- Upright core of a lamp's head: it joins arm, bulb holder and a finial below.
- Datum: the post's axis at the arm's height.
- The arm ends in a steel fitting, 14.5 mm across with a 7 mm bore, which is cut to fit the post's side and welded.
- On top sit a 1 mm sheet cup with a 10.3 mm hole, a 0.9 mm lock washer and the holder's M10 x 1 inlet, 10 mm deep.
- Below, a finial with a 12.5 mm foot screws in by an M6 x 1 thread, 8.5 mm long. It comes out for access to the wiring.
- A 4.2 mm flex enters from the arm and turns up to the holder.
- Load: a hand's 40 N down.
- 20,000 a year.

Being welded, the post is S355, turned from bar. At 15 mm across it just covers the arm's 14.5 mm fitting, and at 29 mm long it leaves about 7 mm above and below it for the weld.

The stub on top is 12 mm long: cup, washer and inlet take 11.9. Its thread starts 1.5 mm above the shoulder and leaves a plain pilot that centres the cup.

A 7 mm bore runs up through the stub, which keeps about 0.9 mm of wall under the thread. A 6.5 mm hole from the side meets it for the flex. The M6 tapping below is 10 mm deep; it ends 4.5 mm under the arm's axis, 1.25 mm clear of the side hole, and opens into the bore. With the finial out, the flex can be reached from below.

The flex can rub on two edges: the one where the side hole breaks into the bore, and the bore's mouth on top of the stub. Left sharp, either could cut the insulation of a mains lead, so both are rounded to 0.5 mm. So is the side hole's outer edge, where the flex comes in from the fitting's 7 mm bore. The side hole is narrower than the post's bore to make room for this: an 8 mm one would end only 0.5 mm above the tapping. Its inner edge is rounded through the hole itself, with a ball-ended undercutting mill.

CAD program (CadQuery, mm):

```python
"""Post."""

import cadquery as cq

POST_D, POST_L = 15, 29
LAMP_THREAD = 10
POST_STUB = 12
RELIEF_DEPTH = 0.75
FINIAL_THREAD = 6
FINIAL_TAP = 10
BARREL_D = 17
EDGE = 0.2
WIRE_D = 7
SIDE_HOLE_D = 6.5  # narrower than the bore, so that its inner edge can be rounded all the way
MOUTH_R = 0.5  # radius of the edges that the flex can rub on


def threaded_tail(d, length):
    """Below a shoulder at z = 0. The thread runs out short of it, which leaves a pilot for the sheet that is clamped there."""
    return (
        cq.Workplane("XY")
        .circle(d / 2)
        .extrude(-length)
        .faces("<Z")
        .edges()
        .chamfer(RELIEF_DEPTH)
    )


def side_hole():
    """Drilled from +x as far as the axis, with the drill's point."""
    r = SIDE_HOLE_D / 2
    return (
        cq.Workplane("XY")
        .polyline([(BARREL_D, 0), (BARREL_D, r), (0, r), (-0.6 * r, 0)])
        .close()
        .revolve(360, (0, 0, 0), (1, 0, 0))
    )


# for the holder's inlet
stub = (
    threaded_tail(LAMP_THREAD, POST_STUB)
    .rotate((0, 0, 0), (1, 0, 0), 180)
    .translate((0, 0, POST_L / 2))
)

result = (
    cq.Workplane("XY")
    .cylinder(POST_L, POST_D / 2)
    .faces("<Z")
    .edges()
    .chamfer(EDGE)
    .union(stub)
    .faces(">Z")
    .workplane(origin=(0, 0, 0))
    .hole(FINIAL_THREAD)  # tapped for the finial at its lower end
    .faces(">Z")
    .workplane(origin=(0, 0, 0))
    .circle(WIRE_D / 2)  # starts at +x, which keeps the bore's seam away from the side hole
    .cutBlind(-(POST_L + POST_STUB - FINIAL_TAP))
    .cut(side_hole().rotate((0, 0, 0), (0, 0, 1), 180))
    .edges("%BSPLINE")  # both ends of the side hole
    .fillet(MOUTH_R)
    .faces(">Z")
    .edges(cq.selectors.RadiusNthSelector(0))  # the bore's mouth
    .fillet(MOUTH_R)
)
```
